Users of our spectrophotometer take the cuvette holder out to wash it, and it must return to the same place in the beam. It rides on a plate that drops onto a fixed platform.

Datum: the first locating pin and the platform's top; x runs toward the second pin.
- **Pins:** 4 mm thick, standing 4 mm up, at x = 0 and x = 80.
- **Thumbscrew:** M4, finger-tight, into the platform at x = 62.
- **Cuvette holder:** 24 mm square, centred at x = 20, its underside 6 mm above the platform. It has two M3 threads from below: one at x = 11.2, 8.8 mm in front of its centre, and one at x = 28.8, 8.8 mm behind it.
- **Platform:** flat from x = -13 to x = 85 and 35 mm wide. A sliding block stops 1 mm behind its rear edge.

Hands put in and pull cuvettes with less than 5 N. Expect water, 70% ethanol and frequent wiping. 2,000 a year.

What counts is that the plate goes back in the same spot and sits flat. A piece of 6 mm flat bar already has the thickness that the holder's height asks for. I saw it to 98 mm, machine it from its underside and anodise it black, which suits washing and keeps reflections down.

A 4.1 mm round hole fits the first pin and fixes the position. The second pin enters a slot, also 4.1 mm wide, which is open at the plate's end. It only stops the plate from turning. With a second round hole, an error of more than 0.1 mm in the 80 mm pitch would jam the plate.

The holder's two screws are countersunk from below, so their heads stay out of the way of the platform. The thumbscrew has a 4.5 mm hole, loose enough to leave locating to the pins.

At 98 x 35 mm the plate matches the platform and stays clear of the sliding block.

The part in FreeCAD (millimetres):

```python
"""Cell plate.

The first pin is at x = 151, y = 446, and the platform's top is z = 0.
x runs away from the second pin, opposite to the brief's x; +y is the front.
"""

import FreeCAD as App
import Part
from FreeCAD import Vector

CLEAR_M3 = 3.4
CLEAR_M4 = 4.5
BEAM_Y = 446
PLATFORM_X, PLATFORM_W, PLATFORM_L, PLATFORM_T = 115, 98, 35, 6
CELL_X = 131
THUMB_X = 89
DOWEL_XS = (151, 71)
DOWEL_HOLE = 4.1
SINK_M3 = 6.9
CELL_PORTS = [(-8.8, -8.8), (8.8, 8.8)]


def holes(points, d):
    """Round holes about the XY plane: 12 to each side."""
    return [Part.makeCylinder(d / 2, 24, Vector(x, y, -12)) for x, y in points]


def slot(x, y, length, d):
    """A slot along x, round at its +x end and square at the other, length between the ends' centres."""
    r = d / 2
    x0, x1 = x - length / 2, x + length / 2
    a, b = Vector(x0, y - r, 0), Vector(x1, y - r, 0)
    c, e = Vector(x1, y + r, 0), Vector(x0, y + r, 0)
    outline = Part.Wire([
        Part.LineSegment(a, b).toShape(),
        Part.Arc(b, Vector(x1 + r, y, 0), c).toShape(),
        Part.LineSegment(c, e).toShape(),
        Part.LineSegment(e, a).toShape(),
    ])
    return Part.Face(outline).extrude(Vector(0, 0, PLATFORM_T))


plate = Part.makeBox(
    PLATFORM_W, PLATFORM_L, PLATFORM_T,
    Vector(PLATFORM_X - PLATFORM_W / 2, BEAM_Y - PLATFORM_L / 2, 0),
)
# the slot runs out through the plate's -x end
plate = plate.cut(slot(DOWEL_XS[1] - 4, BEAM_Y, 10, DOWEL_HOLE))

ports = [(CELL_X + x, BEAM_Y + y) for x, y in CELL_PORTS]
cutters = holes([(THUMB_X, BEAM_Y)], CLEAR_M4)
cutters += holes([(DOWEL_XS[0], BEAM_Y)], DOWEL_HOLE)
cutters += holes(ports, CLEAR_M3)
# 90 degree countersinks, open at the underside
cutters += [
    Part.makeCone(SINK_M3 / 2, CLEAR_M3 / 2, (SINK_M3 - CLEAR_M3) / 2, Vector(x, y, 0))
    for x, y in ports
]
for cutter in cutters:
    plate = plate.cut(cutter)

result = plate.removeSplitter()
Part.show(result)
```
